- Carries a robot's rear electronics, 1.9 kg, through 3 g jolts in a closed bay. Datum: x from the robot's waist, y across from the middle.
- Below: four rubber mounts, 20 mm across and 15 mm high, with M5 sockets, at x 48 and 245, y ±197.
- Above: modules on M4 screws, at x: y, y
  - 170 and 246: -87, 87
  - 251: -182, -104
  - 100: -250, -200
  - 88: -82, -2
  - 80: 20, 80
  - 96: 119, 161
  - 102: 192.5, 251.5
  - 178: 107, 177, 200, 248
  - 244: 105, 175
  - 205: -254, -218
  - 188: -181, -107
- A circuit board on M3 posts at x 43 and 133, y -173 and -103.
- Module feet and board cover x 38 to 269, y -261 to 259.
- Room: x 7 to 278, y ±273.
- 20 a year.

Everything bolts to one plane, so the part is a flat plate and needs no bend. With the modules on it, it can be wired on the bench and lifted in whole.

Its outline, x 37 to 270 and y ±262, is just large enough to lie under every foot. It stays 8 mm from the end of the bay's room and 11 mm from its sides, so that it can move on its mounts without touching. The corners are rounded 10 mm.

I use 2 mm 5052-H32. With the plate's own 0.65 kg, the load is 2.55 x 29.4 = 75 N, shared by four mounts. A 2 mm plate is too thin for a good M4 thread, so the module holes are cut to 5.4 mm for press-in nuts and the board's to 4.2 mm for press-in posts. The 15 mm under the plate leaves room for the nuts. All holes are cut in the same laser pass as the outline.

The model, in build123d:

```python
"""Rear rack."""

from build123d import *

SIDES = (-1, 1)
SHEET = 2  # thickness
CLEAR = {2.5: 2.9, 3: 3.4, 4: 4.8, 5: 5.8, 6: 6.6, 8: 9, 10: 11}  # ISO 273; coarse for M4 and M5
CLINCH = {3: (4.2, 6.3, 1.5), 4: (5.4, 7.9, 2), 5: (6.4, 8.7, 2), 6: (8.7, 11, 4)}  # hole, body, height
RACK_X = (37, 270)
RACK_W = {"front": 215, "rear": 262}
MOUNTS = [(x, side * 197) for x in (48, 245) for side in SIDES]
BOARD_AT = (88, -138)
BOARD_HOLES = (90, 70)
EAR = 14
MODULES = {
    "Motor driver": ((100, 160, 40), (-38, 38), {"bus": (-38, 0, 3), "safe": (-38, 20, 6), "resistor": (-38, -20, 2)}, {"plus": (-38, 48, 90), "minus": (-38, -48, -90)}),
    "Braking resistor": ((28, 64, 25), (0,), {"in": (0, 22, 2)}, {}),
    "Receiver": ((22, 36, 12), (0,), {"data": (0, -9, 5), "aerial": (0, 9, 1)}, {}),
    "Computer": ((104, 124, 52), (-40, 40), {"supply": (40, 48, 2), "net": (40, 22, 8), "board": (40, -48, 3), "inertial": (40, -26, 4), "camera": (-40, -22, 4), "lidar": (-40, -48, 4)}, {}),
    "Converter": ((74, 60, 32), (0,), {"in": (26, 16, 2), "through": (26, -16, 2), "out": (-26, 16, 3)}, {}),
    "Inertial unit": ((44, 36, 18), (0,), {"data": (0, 0, 4)}, {}),
    "Router": ((100, 66, 30), (0,), {"supply": (-38, 20, 2), "net": (38, 20, 8), "antenna": (38, -2, 1), "camera": (-38, -20, 8), "amplifier": (-38, 0, 8), "board": (38, -22, 3)}, {}),
    "Amplifier": ((70, 46, 26), (0,), {"supply": (25, 12, 2), "net": (-24, -12, 8), "horn": (-24, 12, 3)}, {}),
    "Servo converter": ((50, 28, 18), (0,), {"supply": (16, 0, 2), "signal": (-16, -7, 4), "servo": (-16, 7, 3)}, {}),
    "Safety relay": ((84, 45, 40), (0,), {"supply": (-30, -12, 2), "run": (-10, -12, 4), "stop": (10, -12, 5), "mirror": (30, -12, 3), "front": (-26, 12, 6), "rear": (-4, 12, 6), "contactor": (26, 12, 7)}, {}),
    "Precharger": ((56, 34, 20), (0,), {"enable": (-14, 8, 7), "coil": (14, 8, 2), "out": (-18, -8, 1), "in": (18, -8, 1)}, {}),
    "Contactor": ((60, 56, 58), (0,), {"coil": (0, 20, 2), "mirror": (-14, 17, 3)},
                  {"in": (15, 0, 90), "tap": (15, 0, -90), "precharge in": (15, 0, 0), "out": (-15, 0, -90), "precharge out": (-15, 0, 180)}),
    "Branch fuses": ((50, 56, 24), (0,), {}, {"in": (0, -16, 0), "rear": (-14, 14, 90), "front": (14, 14, 90)}),
    "Minus bar": ((120, 22, 14), (0,), {}, {"logic": (-45, 0, 90), "rear": (-15, 0, -90), "front": (15, 0, 90), "battery": (45, 0, 90), "charge": (45, 0, -90)}),
    "Fuse block": ((84, 60, 30), (0,), {"front": (6, 20, 2), "safety": (6, -20, 2), "router": (-12, 20, 2), "board": (-12, -20, 2), "amplifier": (-30, 20, 2), "servo": (-30, -20, 2)},
                   {"plus": (28, 14, 90), "minus": (28, -14, -90)}),
}
RACKS = {
    "front": {"Motor driver": (208, 0), "Braking resistor": (208, 146), "Receiver": (50, 125), "Computer": (90, -8), "Converter": (100, 136), "Inertial unit": (200, -150)},
    "rear": {"Motor driver": (208, 0), "Braking resistor": (251, -143), "Receiver": (100, -225), "Router": (88, -42), "Amplifier": (80, 50), "Servo converter": (96, 140), "Safety relay": (102, 222),
             "Precharger": (178, 224), "Contactor": (178, 142), "Branch fuses": (244, 140), "Minus bar": (205, -236), "Fuse block": (188, -144)},
}


def module_holes(module, x=0, y=0):
    size, rows, *_ = MODULES[module]
    return [(x + row, y + side * (size[1] + EAR) / 2) for row in rows for side in SIDES]


STANDOFFS = [(BOARD_AT[0] + i * BOARD_HOLES[0] / 2, BOARD_AT[1] + j * BOARD_HOLES[1] / 2) for i in SIDES for j in SIDES]


def rack(half):
    """The plate that carries one body's electronics."""
    with BuildSketch() as plate:
        with Locations((RACK_X[0], 0)):
            RectangleRounded(RACK_X[1] - RACK_X[0], 2 * RACK_W[half], 10, align=(Align.MIN, Align.CENTER))
        with Locations(*MOUNTS):
            Circle(CLEAR[5] / 2, mode=Mode.SUBTRACT)
        with Locations(*STANDOFFS):
            Circle(CLINCH[3][0] / 2, mode=Mode.SUBTRACT)
        with Locations(*[hole for module, at in RACKS[half].items() for hole in module_holes(module, *at)]):
            Circle(CLINCH[4][0] / 2, mode=Mode.SUBTRACT)
    return plate.sketch


with BuildPart() as plate:
    extrude(rack("rear"), -SHEET)

result = plate.part
```
